This is the floor of a small indoor tracked robot: it ties both axles together and carries the body above. Measured from its centre, with x across and y along, four posts 7 mm across flats stand on it at (±30, ±72.5), held by 2.9 mm screws from below, and two upright 3 mm panels at y = ±71.5 each have 8 mm tabs at x = ±19. At y = ±36.7 a crosswise bridge sits on it, with keels 8.5 × 10 mm at x = ±26.95 and screws at x = ±14. Outside each gearbox a 3 mm thick, 12 mm wide bracket stem passes down at (±51.5, ±36.7) and hooks under the deck. Bridges and brackets must slide 0.5 mm either way along y to set the tracks. A circuit board has M3 screws at (±19, ±26). The tracks' inner edges run at x = ±54.5. The loaded robot weighs 10 N, and 150 decks are needed a year.

Everything this deck does lies in one plane, so I cut it from 3 mm acrylic by laser, with no tooling. Even with the whole 10 N at the middle between the bridges, the moment is 10 × 73.4 / 4 = 184 N mm. On the weakest line, through the bridge openings, about 75 mm of width remains, so the stress stays under 2 MPa.

The plate is 154 × 102 mm, which leaves 2.8 mm of material beyond the post holes. Over the middle 96 mm it widens to 105 mm, so that the brackets' notches have sides to bear on. That still leaves 2 mm to each track.

The sliding sets the openings. Notches and keel windows are 1.3 mm longer than what passes through them: 1 mm of travel and 0.3 mm of play. The bridge screws get slots 3.4 mm wide with 1 mm between end centres. The notches are open at the edge, so a bracket goes in from the side. Panel slots are 8.3 × 3.3 mm.

CAD program (CadQuery, mm):

```python
"""Bottom deck."""

import cadquery as cq

PITCH = 14.3
RUN = 8  # pitches between the axles
BOX_W = 18.8
BOX_BOLT_X = 20.5
SHEET = 3
DECK_L, DECK_W, DECK_R = 154, 102, 8
WAIST_L, WAIST_W = 96, 105  # the bottom deck is wider at the motor brackets
LOW_POST_X, LOW_POST_Y = 30, 72.5
PANEL_Y = 71.5
TAB_W, TAB_X = 8, 19
SLOT_PLAY = 0.3
BRACKET_W = 12
BRACKET_X = 51.5
BRIDGE_W = 10
BRIDGE_SCREW_X = 14
CHEEK_T = 8.5
TAKE_UP = 0.5  # each axle slides so far either way, which takes up or lets out 2 of track
CLEAR_D = 3.4
AXLE_Y = RUN * PITCH / 2
MOTOR_X = BRACKET_X - SHEET / 2 - BOX_W / 2
BRACKET_Y = AXLE_Y - BOX_BOLT_X
CHEEK_X = MOTOR_X - BOX_W / 2  # the gearboxes' inner faces
FUSE_BOARD_HOLES = [(x, y) for x in (-19, 19) for y in (-26, 26)]
CORNERS = [(side, end) for side in (-1, 1) for end in (-1, 1)]
LOW_POSTS = [(side * LOW_POST_X, end * LOW_POST_Y) for side, end in CORNERS]
BRIDGE_SCREWS = [(side * BRIDGE_SCREW_X, end * BRACKET_Y) for side, end in CORNERS]

waist = cq.Workplane("XY").rect(WAIST_W, WAIST_L).extrude(SHEET).edges("|Z").fillet(1.5)

keel_guides = (  # guides for the bridges' keels
    cq.Workplane("XY")
    .rarray(2 * CHEEK_X - CHEEK_T, 2 * BRACKET_Y, 2, 2)
    .rect(CHEEK_T + SLOT_PLAY, BRIDGE_W + SLOT_PLAY + 2 * TAKE_UP)
    .extrude(SHEET)
    .edges("|Z")
    .fillet(0.5)
)

result = (
    cq.Workplane("XY")
    .rect(DECK_W, DECK_L)
    .extrude(SHEET)
    .edges("|Z")
    .fillet(DECK_R)
    .union(waist)
    .cut(keel_guides)
    .faces(">Z")
    .workplane(origin=(0, 0, SHEET))
    .pushPoints(LOW_POSTS + FUSE_BOARD_HOLES)
    .circle(CLEAR_D / 2)
    .cutThruAll()
    .rarray(2 * TAB_X, 2 * PANEL_Y, 2, 2)
    .rect(TAB_W + SLOT_PLAY, SHEET + SLOT_PLAY)
    .cutThruAll()
    .rarray(2 * BRACKET_X, 2 * BRACKET_Y, 2, 2)  # open notches for the brackets
    .rect(SHEET + SLOT_PLAY, BRACKET_W + SLOT_PLAY + 2 * TAKE_UP)
    .cutThruAll()
    .pushPoints(BRIDGE_SCREWS)  # slots that set the tracks' tension
    .slot2D(2 * TAKE_UP + CLEAR_D, CLEAR_D, 90)
    .cutThruAll()
)
```
